At each front corner of a climbing robot, two M3 screws come up through skirt, floor and shell flange and need something to hold on to above the flange, again and again, because the skirt is changed in service. Measured from the corner's centre, the screws stand on a radius of 62 mm, 13° to each side of a middle line, and reach 5.5 mm above the flange; a boss on the flange, 6 mm in diameter and 3.5 mm high with a pilot hole for a 2.9 mm tapping screw, stands in the middle at 62.5 mm. The shell leaves a round-ended room between radii of 57 and 70 mm, 19° to each side. The skirt pulls with less than 20 N, rain reaches the place, and the yearly need is 120.

The pull is small; what counts is that the threads survive repeated service. So the piece is a curved block with two heat-set brass M3 inserts, in holes 4 mm wide and 7 mm deep from below. The screw tips, 5.5 mm up, don't reach the bottom.

PA12 printed from powder suits a small curved block with holes from two sides, and needs no tool. The block follows the corner from radius 58 to 67 mm, which leaves at least 2 mm of nylon round the inserts, and is 9 mm high, so 2 mm stay over their holes.

A 6.3 mm recess fits over the flange's boss and locates the block. One tapping screw from above, its head sunk 2.4 mm, keeps it on the shell when the lower screws are out. The upper edge is rounded by 2 mm.

The model, in OpenSCAD:

```openscad
// Front insert.

$fn = 96;

SIDES = [-1, 1];  // of the middle line, which runs along +x from the corner's centre
CLEAR = 3.4;  // for an M3 screw
BRASS_D = 4;
BRASS_HOLE = 7;
STRIP_R = 62;
INSERT_SCREW = 13;
INSERT_IN = 58;
INSERT_OUT = 67;
INSERT_H = 9;
// on the shell's flange, under each insert's own screw
INSERT_BOSS = 6;
INSERT_BOSS_H = 3.5;
INSERT_SINK = 2.4;
INSERT_HEAD_R = 3;
INSERT_FILLET = 2;

span = 18;  // half angle of the front corner insert
r = (INSERT_IN + INSERT_OUT) / 2;
end_angle = span - 4;
end_r = (INSERT_OUT - INSERT_IN) / 2;
eps = 0.01;

// Half of the insert's section, with its top corner rounded.
module half_section() {
    polygon([
        [0, 0],
        [end_r, 0],
        for (a = [0 : 5 : 90])
            [end_r - INSERT_FILLET + INSERT_FILLET * cos(a),
             INSERT_H - INSERT_FILLET + INSERT_FILLET * sin(a)],
        [0, INSERT_H]
    ]);
}

module section() {
    hull() {
        half_section();
        mirror([1, 0]) half_section();
    }
}

// An arc-shaped slot with round ends and a rounded top edge.
module body() {
    rotate([0, 0, -end_angle])
        rotate_extrude(angle = 2 * end_angle, $fn = 360)
            translate([r, 0]) section();
    for (s = SIDES)
        rotate([0, 0, s * end_angle])
            translate([r, 0, 0])
                rotate_extrude() half_section();
}

difference() {
    body();

    for (s = SIDES)
        rotate([0, 0, s * INSERT_SCREW])
            translate([STRIP_R, 0, -eps])
                cylinder(d = BRASS_D, h = BRASS_HOLE + eps);

    translate([r, 0, 0]) {
        translate([0, 0, -eps])
            cylinder(d = INSERT_BOSS + 0.3, h = INSERT_BOSS_H + 0.2 + eps);
        translate([0, 0, -eps])
            cylinder(d = CLEAR, h = INSERT_H + 2 * eps);
        translate([0, 0, INSERT_H - INSERT_SINK])
            cylinder(r = INSERT_HEAD_R, h = INSERT_SINK + eps);
    }
}
```
